This closes a small toy gearbox on its inner side. Datum: axle axis x = y = 0, joint face z 0, cover toward −z, mm.

- Case: dowel collars 2.8 across, 0.6 high, at (2.1, 8.7) and (17.4, 2.4), with 1.7 screws, heads 3.2.
- Axle: 1.5 diameter, needs a bearing here. Its gear, 12.55 across, turns in the case from z 0.95 to 3.1.
- Idler: on a loose 1 mm pin at (7.86, 0.83) that ends at z −2; wheel 13.4 across reaches z −0.7.
- Motor: 6 diameter, axis in the joint face at y 8.58, x 13 to 28. It must not turn or shift, and it gets warm. Its 0.8 shaft carries the worm and has 0.3 of end float; its leads come out at x 28.
- Worm: 3.2 diameter, same axis, x 5 to 11.9. Thrust up to 4 N either way must not reach the motor.
- A crank sweeps 4.7 round the axle beyond z −2.3.
- Greased. 200,000 a year.

The cover's share of the bearings, motor clamp and thrust faces sits in one nylon moulding, parted at the joint face, so their positions come from one tool. Nylon runs well on a greased steel axle.

The walls are 0.7 mm. Two 1 mm ribs, bored 5.92, clamp the 6 mm motor, and a window between them lets its heat out. A third rib, between x 12 and 13, stops the motor on one side and takes the worm's thrust on the other. The end wall takes thrust the other way. Each leaves the worm 0.1 mm.

The axle runs in a 1.6 mm hole, lengthened to 1.1 mm by a boss that stops 0.3 short of the crank. The idler's pin sits in a blind hole, so it can't work out. Counterbores of 2.9 mm fit the case's collars and keep the two bearings in line.

The part in CadQuery (millimetres):

```python
"""Gear cover. The axle's axis stands at x = 0, y = 10 here, so every y is 10 more than when measured from the axle. Names in _Y give places along x, and names in _Z places along y."""

import math
import cadquery as cq

RIB = 1.0
DRAFT = 1.0
PLAY = 0.2  # of the motor's shaft in the hole through its rib
GRIP = 0.08
SCREW_HEAD_D = 3.2
CLEAR_D = 1.9
DOWEL_D, DOWEL_H = 2.8, 0.6  # collars round the screws, which locate what is screwed on
WHEEL_D = 20
AXLE_Z = WHEEL_D / 2
MODULE = 0.5
AXLE_TEETH = 24
PINION_TEETH = 8
SHIFT = 0.45
WORM_MODULE = 0.3
WORM_WHEEL_TEETH = 43
WORM_PITCH_D = 2.6
BEARING_PLAY, PIN_D, PIN_L = 0.1, 1, 6
CENTRES = MODULE * (AXLE_TEETH + PINION_TEETH) / 2 - BEARING_PLAY  # the load opens them by 0.15, which leaves a contact ratio of 1.15
IDLER_ANGLE = 6
IDLER = (CENTRES * math.cos(math.radians(IDLER_ANGLE)), AXLE_Z + CENTRES * math.sin(math.radians(IDLER_ANGLE)))  # x, y
MOTOR_D = 6
MOTOR_L = 15
MOTOR_SHAFT_D = 0.8
MOTOR_Y = 13
WORM_Y, WORM_Z = 5, IDLER[1] + (WORM_MODULE * WORM_WHEEL_TEETH + WORM_PITCH_D) / 2
THRUST_PLAY = 0.1
WORM_L = MOTOR_Y - RIB - THRUST_PLAY - WORM_Y
CASE_DEPTH = 3.3
COVER_DEPTH = 0.9
CASE_WALL, COVER_LUG, GEAR_ROOM, BEARING_BOSS = 0.7, 1.6, 0.25, 0.4
CASE_TOP = CASE_DEPTH + CASE_WALL
CASE_SCREWS, CRADLES_Y = [(2.1, 18.7), (17.4, 12.4)], (14.6, 26)
CASE_NOOKS = [(3.4, 16.4), (15.2, 14.1)]  # filled between each screw's lug and the walls
AXLE_D = 1.5
WHEEL_SEAT_D = 2


def slope(degrees):
    return math.tan(math.radians(degrees))


def block(x0, x1, y0, y1, z0, z1, draft=DRAFT):
    """A rectangle at z0 that narrows toward z1."""
    narrowing = 2 * abs(z1 - z0) * slope(draft)
    return (
        cq.Workplane("XY", origin=((x0 + x1) / 2, (y0 + y1) / 2, z0))
        .rect(x1 - x0, y1 - y0)
        .workplane(offset=z1 - z0)
        .rect(x1 - x0 - narrowing, y1 - y0 - narrowing)
        .loft(ruled=True)
    )


def turned(profile, at=(0, 0)):
    """An (r, z) profile turned about an upright axis."""
    return (
        cq.Workplane("XZ")
        .polyline(profile)
        .close()
        .revolve(360, (0, 0), (0, 1))
        .rotate((0, 0, 0), (0, 0, 1), 37)
        .translate((*at, 0))
    )


def peg(d, z0, z1, at=(0, 0), draft=DRAFT, lead=0.0):
    """A round boss or core pin, d across at z0 and widening toward z1; lead chamfers the end at z0 (negative: flares it)."""
    step = math.copysign(abs(lead), z1 - z0)
    end = [(d / 2 - lead, z0), (d / 2, z0 + step)] if lead else [(d / 2, z0)]
    return turned([(0, z0), *end, (d / 2 + abs(z1 - z0) * slope(draft), z1), (0, z1)], at)


def lying(d, y0, y1):
    """A cylinder on the motor's axis."""
    return cq.Workplane("YZ", origin=(y0, WORM_Z, 0)).circle(d / 2).extrude(y1 - y0)


def wheel_rooms(by, z):
    """The rooms of axle gear and idler, grown by a distance, from the split to the depth z."""
    axle_r = MODULE * (AXLE_TEETH / 2 + 1 - SHIFT)
    idler_r = WORM_MODULE * (WORM_WHEEL_TEETH / 2 + 1)
    return peg(2 * (axle_r + GEAR_ROOM + by), z, 0, (0, AXLE_Z), 0.6).union(
        peg(2 * (idler_r + GEAR_ROOM + by), z, 0, IDLER, 0.6)
    )


def motor_room(by, z):
    half = CASE_DEPTH + by
    return block(WORM_Y - THRUST_PLAY - by, MOTOR_Y + MOTOR_L + 0.1 + by, WORM_Z - half, WORM_Z + half, 0, z, 0.6)


def gear_room(by, way):
    """The room in the case (way 1) or the cover (way -1), grown by a distance."""
    depth = CASE_DEPTH + by if way > 0 else -COVER_DEPTH - by
    return motor_room(by, way * (CASE_DEPTH + by)).union(wheel_rooms(by, depth))


def case_half(way):
    """What case and cover have alike: a tray, cradles that clamp the motor, a rib that stops it and takes the worm's thrust, a window that cools it, a blind seat for the idler's pin, the axle's bearing, and a hole for the leads."""
    if way > 0:
        floor, lug, pin_end, journal = CASE_DEPTH, CASE_TOP, CASE_TOP + 0.05, WHEEL_SEAT_D
    else:
        floor, lug, pin_end, journal = -COVER_DEPTH, -COVER_LUG, CASE_TOP - PIN_L - 0.05, AXLE_D

    outer = (
        gear_room(CASE_WALL, way)
        .union(peg(2.6, pin_end + way * 0.65, floor + way * 0.1, IDLER))
        .union(peg(journal + 1.6, floor + way * (CASE_WALL + BEARING_BOSS), floor + way * 0.1, (0, AXLE_Z)))
    )
    for d, places in ((4.8, CASE_SCREWS), (2.4, CASE_NOOKS)):
        for at in places:
            outer = outer.union(peg(d, lug, 0, at, 0.6))

    room = gear_room(0, way)
    for y in (MOTOR_Y - RIB / 2, *CRADLES_Y):
        room = room.cut(
            block(y - RIB / 2, y + RIB / 2, WORM_Z - 3.6, WORM_Z + 3.6, way * (CASE_DEPTH + 0.1), 0, 0.6)
        )
    room = room.union(wheel_rooms(0, floor))

    return (
        outer.cut(room)
        .cut(lying(MOTOR_D - GRIP, MOTOR_Y + 0.1, MOTOR_Y + MOTOR_L))
        .cut(lying(MOTOR_SHAFT_D + PLAY, WORM_Y + WORM_L, MOTOR_Y + 1))
        .cut(lying(3.4, MOTOR_Y + 1, MOTOR_Y + MOTOR_L + 2))
        .cut(block(CRADLES_Y[0] + 1.2, CRADLES_Y[1] - 1.2, WORM_Z - 2.4, WORM_Z + 2.4, 0, way * 6, 0))
        .cut(peg(journal + BEARING_PLAY, floor, way * 6, (0, AXLE_Z), 0, -0.2))
        .cut(peg(PIN_D + BEARING_PLAY, floor, pin_end, IDLER, 0, -0.2))
    )


def make_gear_cover():
    cover = case_half(-1)
    for at in CASE_SCREWS:
        cover = (
            cover.cut(peg(CLEAR_D, -COVER_LUG, 1, at, 0))
            .cut(peg(SCREW_HEAD_D + 0.3, -COVER_LUG, -6, at))
            .cut(peg(DOWEL_D + 0.1, 0, -DOWEL_H - 0.1, at, 0, -0.1))
        )
    return cover


result = make_gear_cover()
```
